Below its blades, a turbomolecular pump compresses gas between a smooth spinning skirt and a fixed ring round it. Design the ring. Heights are from the base's top face.

- Skirt: 208 mm across, from -16 mm upward, turning at 27,000 rpm, clockwise from above. Growth, landings and fits can use 0.84 mm of the radial gap.
- Gas goes downward and leaves at about 1.5 mbar.
- Base: a 226 mm bore to centre in, and six M6 threads on a 246 mm circle.
- The lowest blade row, 256 mm across, begins at 58.5 mm. Keep 1.5 mm off it.
- At 66 mm the ring carries a stator rim 264.4 mm across, and centres a spacer with a 265 mm bore that reaches 2.5 mm below that level. 72 kN presses down here.
- A casing of 272 mm bore surrounds it all; the narrow room behind the spacers must pump out.
- Chlorine and fluorides; 400 a year.

The ring is turned from 6061, its grooves are milled on five axes, and it is nickel-plated against the gas. A 210 mm bore leaves 1 mm round the skirt, just over the 0.84 mm that can be used up.

Six right-hand grooves carry the gas down when the skirt turns clockwise. A lead of 180 mm spaces them 30 mm apart along the axis: 22 mm of groove and 8 mm of land, at about 15°. They shrink from 7 mm deep at the top to 2 mm at the bottom as the gas gets denser, and run out at both ends so the cutter can pass.

The bore ends at 57 mm, under the blades. Above it a rim rises to the stator's seat, with a step that centres the spacer. The M6 heads sit in deep counterbores above 20 mm of metal. A 2 mm hole through the rim vents the room behind the spacers.

The model, in CadQuery:

```python
"""Drag stator. Right-hand grooves that grow shallower toward the exhaust."""

from math import atan, degrees
import cadquery as cq

INLET_Z = 346
SHELL_SOCKET = 2
SHOULDER_Z = INLET_Z + SHELL_SOCKET
SPIGOT_Z = 134
CHANNEL_D = 226
# Stages: gap, vane_h, row_h
LOWER = (1.5, 5, 6)
MIDDLE = (1.5, 8, 10)
UPPER = (2.5, 10, 10)
TOP = (2, 12, 23)  # the inlet stage: its long, open blades set the pumping speed
STAGES = [LOWER] * 3 + [MIDDLE] * 2 + [UPPER, TOP]
SPACER_BORE = 259
SPACER_STEP = 265
SPACER_D = 271
LEDGE = 3


def stage_height(stage):
    gap, vane_h, row_h = stage
    return vane_h + row_h + 2 * gap


STAGE_Z = [SHOULDER_Z - sum(map(stage_height, STAGES[i:])) for i in range(len(STAGES))]
VENT_D = 2
SKIRT_R = 104
SKIRT_Z = 118
SKIRT_GAP = 1
DRAG_H, DRAG_LAND, DRAG_PLAY = 57, 20, 0.08
DRAG_CIRCLE, DRAG_HOLES = 246, 6
STACK_VENT = cq.Plane((0, SPACER_D / 2, DRAG_H + 3), xDir=(1, 0, 0), normal=(0, 1, 0))  # pumps the room behind the spacers
GROOVES, GROOVE_LEAD, GROOVE_W, GROOVE_IN, GROOVE_OUT, GROOVE_CORNER = 6, 180, 22, 7, 2, 3
RING_PLAY = 0.1
M6_CLEAR, M6_COUNTERBORE = 6.6, 11


def stator_seat(z):
    """Corners of the raised ledge that carries a stator's rim and centres the next spacer."""
    step = (SPACER_STEP - RING_PLAY) / 2
    return [
        (SPACER_D / 2, z - LEDGE - 0.3), (SPACER_D / 2 - 0.3, z - LEDGE),
        (step, z - LEDGE),
        (step, z - 0.3), (step - 0.3, z),
        (SPACER_BORE / 2, z),
    ]


def drag_section():
    bore, spigot, foot = SKIRT_R + SKIRT_GAP, (CHANNEL_D - DRAG_PLAY) / 2, SKIRT_Z - SPIGOT_Z
    return cq.Workplane("XZ").polyline([
        (bore, foot),
        (spigot - 1, foot), (spigot, foot + 1),
        (spigot, 0),
        (SPACER_D / 2 - 0.5, 0), (SPACER_D / 2, 0.5),
        *stator_seat(STAGE_Z[0] - SPIGOT_Z),
        (SPACER_BORE / 2, DRAG_H),
        (bore, DRAG_H),
    ]).close()


foot = SKIRT_Z - SPIGOT_Z
slope = (GROOVE_IN - GROOVE_OUT) / (DRAG_H - foot)
floor, start, cone = SKIRT_R + SKIRT_GAP + GROOVE_OUT - slope * GROOVE_W, foot - GROOVE_W, degrees(atan(slope))
helix = cq.Wire.makeHelix(
    GROOVE_LEAD, DRAG_H + GROOVE_W - start, floor, center=cq.Vector(0, 0, start), dir=cq.Vector(0, 0, 1), angle=cone
)
groove_profile = (
    cq.Sketch()
    .push([(-GROOVE_IN, 0)])
    .rect(2 * GROOVE_IN, GROOVE_W)
    .reset()
    .vertices()
    .fillet(GROOVE_CORNER)
    .reset()
)
groove = (
    cq.Workplane("XZ", origin=(floor, 0, start))
    .transformed(rotate=(0, 0, -cone))
    .placeSketch(groove_profile)
    .sweep(cq.Workplane(obj=helix), isFrenet=True)
)

stator = drag_section().revolve(360, (0, 0), (0, 1))
for i in range(GROOVES):
    stator = stator.cut(groove.rotate((0, 0, 0), (0, 0, 1), 360 * i / GROOVES))
stator = (
    stator.copyWorkplane(cq.Workplane("XY", origin=(0, 0, DRAG_H)))
    .polarArray(DRAG_CIRCLE / 2, 0, 360, DRAG_HOLES)
    .cboreHole(M6_CLEAR, M6_COUNTERBORE, DRAG_H - DRAG_LAND)
)
stator = stator.cut(cq.Workplane(STACK_VENT).circle(VENT_D / 2).extrude(-(SPACER_D - SPACER_BORE)))

result = stator
```
